Each drive motor of a small robot lies on a circuit board and needs something to hold it down, 6,000 a year. The same part must hold a gear shaft. Datum: board's top, under the motor's axis; x along the axis, z up, mm.

- Motor can: 20.1 across, flats 15.1 apart, lying on one flat, from x −10.8 to 9.2. Its ends are stopped elsewhere. It gets warm.
- Gear shaft: 2.5 mm, lying on the board along x at y −13.7. Gears load it with up to 8 N at x 18. Its distance from the motor axis sets the gear mesh.
- Board holes for 2 mm screws: x ±8, y −20.6 and 14.9.
- Board holes 2.4 mm at x 0, same y. Below the 1.6 mm board lie accurate seats: 2.04 round in front, 2.04 × 2.64 long at the rear, 3.6 deep.
- A capacitor hangs above z 16.7; battery cells start at y 18.

One ABS moulding sets both motor and gear shaft, so the mesh between them depends on a single tool. It is a 1.2 mm wall bent over the can, with a foot front and rear for the screws. It stands 16.4 mm high, under the capacitor.

The tunnel leaves 0.1 mm round the motor, because a long drafted wall cannot fit a can exactly. Two narrow ribs on each side wall close that gap and centre the can. Two beads under the roof press by only 0.04 mm, against rattle.

A hump in the front foot traps the shaft, in a groove 0.03 mm shallower than the shaft so that the screws grip it. Its flanks open at 3° to release from the mould.

The screws have clearance, so they cannot locate. Two 2 mm dowels, 4 mm long, reach 2.4 mm into the seats below the board and do that job. A 13 × 11 mm window in the roof lets the can lose heat.

The model, in CadQuery:

```python
"""Motor bracket. Origin on the board, under the motor's axis."""

import math
import cadquery as cq

UP = (True, True, False)
SIDES = (1, -1)  # left, right
WALL = 1.2
DRAFT = 1
SHUT_DRAFT = 3  # where the mould's halves slide shut on each other
SQUEEZE = 0.03  # of the groove on the cross shaft, which stays captive even if it is not gripped
LEAD_IN = 0.3
SCREW_HOLE = 2.4
MODULE = 0.5
SMALL_TEETH = 10
LARGE_TEETH = 50
CENTRES = MODULE * (SMALL_TEETH + LARGE_TEETH) / 2 + 0.05
MOTOR_D = 20.1
MOTOR_FLATS = 15.1
TYRE_D = 38
AXLE_D = 3
CROSS_D = 2.5
BOARD_T = 1.6
CORNER_R = 2
SCREW_INNER = 11.5
SCREW_OUTER = 27.5
FRONT_Y = 7.5
REAR_Y = 43
AXLE_Z = TYRE_D / 2
BOARD_Z = AXLE_Z + AXLE_D / 2
DECK_Z = BOARD_Z + BOARD_T
CROSS_Z = DECK_Z + CROSS_D / 2
MOTOR_Z = DECK_Z + MOTOR_FLATS / 2
CROSS_Y = math.sqrt(CENTRES**2 - (CROSS_Z - AXLE_Z) ** 2)
MOTOR_Y = CROSS_Y + math.sqrt(CENTRES**2 - (MOTOR_Z - CROSS_Z) ** 2)
BRACKET_W = 20
BRACKET_X = (SCREW_INNER + SCREW_OUTER) / 2
BRACKET_WINDOW = (13, 11)
FOOT_EDGE = 2.1  # beyond the screws
FRONT_BEND = 1.8
REAR_BEND = 0.6
BLEND_R = 0.6
MOTOR_PLAY = 0.1  # to the walls and the roof
BEAD = (1.4, 3)  # two beads under the roof
BEAD_X = 7.5
BEAD_PRESS = 0.04  # only keeps the can from rattling; ribs and stops hold it
SIDE_RIB_W = 0.8  # two on each wall close the play and set the first stage's centres
DOWEL_D = 2  # one under each foot goes through the board into the seat below and sets the cross shaft's place
DOWEL_L = 4


def tan(degrees):
    return math.tan(math.radians(degrees))


def polar(radius, radians):
    return radius * math.cos(radians), radius * math.sin(radians)


def arch(radius, centre, at=0, foot=0):
    """A round top of that radius and centre height, on flanks that spread down to foot."""
    x, y = polar(radius, math.radians(SHUT_DRAFT))
    spread = x + (centre + y - foot) * tan(SHUT_DRAFT)
    return (
        cq.Workplane("YZ")
        .moveTo(at - x, centre + y)
        .threePointArc((at, centre + radius), (at + x, centre + y))
        .lineTo(at + spread, foot)
        .lineTo(at - spread, foot)
        .close()
    )


def bracket_tunnel(wall=0, width=2 * BRACKET_W):
    """The room for the motor, along its shaft; with wall, the bracket's outside."""
    top = MOTOR_FLATS + MOTOR_PLAY + wall
    waist = MOTOR_D / 2 + MOTOR_PLAY + wall
    low, high = (waist + (MOTOR_FLATS / 2 - z) * tan(SHUT_DRAFT) for z in (0, top))
    return (
        cq.Workplane("YZ")
        .polyline([(-low, 0), (low, 0), (high, top), (-high, top)])
        .close()
        .extrude(width / 2, both=True)
        .edges(cq.selectors.NearestToPointSelector((0, -high, top)))
        .fillet(FRONT_BEND + wall)
        .edges(cq.selectors.NearestToPointSelector((0, high, top)))
        .fillet(REAR_BEND + wall)
    )


def bracket_groove():
    """The seat of the cross shaft."""
    outline = arch(CROSS_D / 2 + 0.02, CROSS_D / 2 - 0.02 - SQUEEZE, CROSS_Y - MOTOR_Y)
    return outline.extrude(BRACKET_W, both=True)


def rounded(width, height, radius):
    return cq.Sketch().rect(width, height).vertices().fillet(radius)


front, rear, hump = FRONT_Y - MOTOR_Y, REAR_Y - MOTOR_Y, CROSS_Y - MOTOR_Y
hump_r, side, top = CROSS_D / 2 + WALL, MOTOR_D / 2 + WALL, MOTOR_FLATS + MOTOR_PLAY + WALL
length = rear - front + 2 * FOOT_EDGE
middle = (front + rear) / 2

plate = cq.Workplane("XY").box(2 * BRACKET_W, length + 1, WALL, centered=UP).translate((0, middle, 0))
below = cq.Workplane("XY").box(2 * BRACKET_W, 2 * length, CROSS_D, centered=UP).translate((0, 0, -CROSS_D))
bracket = (
    cq.Workplane("YZ")
    .center(hump, CROSS_D / 2)
    .circle(hump_r)
    .extrude(BRACKET_W, both=True)
    .cut(below)
    .union(plate)
    .union(bracket_tunnel(WALL))
    .edges(
        cq.selectors.NearestToPointSelector((0, hump - hump_r, WALL))
        + cq.selectors.NearestToPointSelector((0, -side, hump_r))
        + cq.selectors.NearestToPointSelector((0, side, WALL))
    )
    .fillet(BLEND_R)
    .cut(bracket_tunnel())
    .cut(bracket_groove())
)

outside = (
    cq.Workplane("XY", origin=(0, middle, 0))
    .placeSketch(rounded(BRACKET_W + 0.4, length, CORNER_R))
    .extrude(top + 1, taper=DRAFT)
)
window = (
    cq.Workplane("XY", origin=(0, 0, top))
    .placeSketch(rounded(*BRACKET_WINDOW, 1))
    .extrude(-2 * WALL, taper=SHUT_DRAFT)
)
beads = (
    cq.Workplane("XY", origin=(0, 0, top - WALL))
    .pushPoints([(s * BEAD_X, 0) for s in SIDES])
    .rect(*BEAD)
    .extrude(-MOTOR_PLAY - BEAD_PRESS, taper=30)
)
bracket = bracket.intersect(outside).cut(window).union(beads)

side_ribs = (
    bracket_tunnel(width=SIDE_RIB_W)
    .cut(bracket_tunnel(-MOTOR_PLAY))
    .intersect(cq.Workplane("XY").box(BRACKET_W, length, MOTOR_FLATS - FRONT_BEND, centered=UP))
)
for s in SIDES:
    bracket = bracket.union(side_ribs.translate((s * BEAD_X, 0, 0)))

dowels = cq.Workplane("XY").pushPoints([(0, front), (0, rear)]).circle(DOWEL_D / 2).extrude(-DOWEL_L)
bracket = bracket.union(dowels).edges("<Z").chamfer(LEAD_IN)

screw_holes = (
    cq.Workplane("XY")
    .pushPoints([(s * (SCREW_OUTER - BRACKET_X), y) for s in SIDES for y in (front, rear)])
    .circle(SCREW_HOLE / 2)
    .extrude(WALL)
)
result = bracket.cut(screw_holes)
```
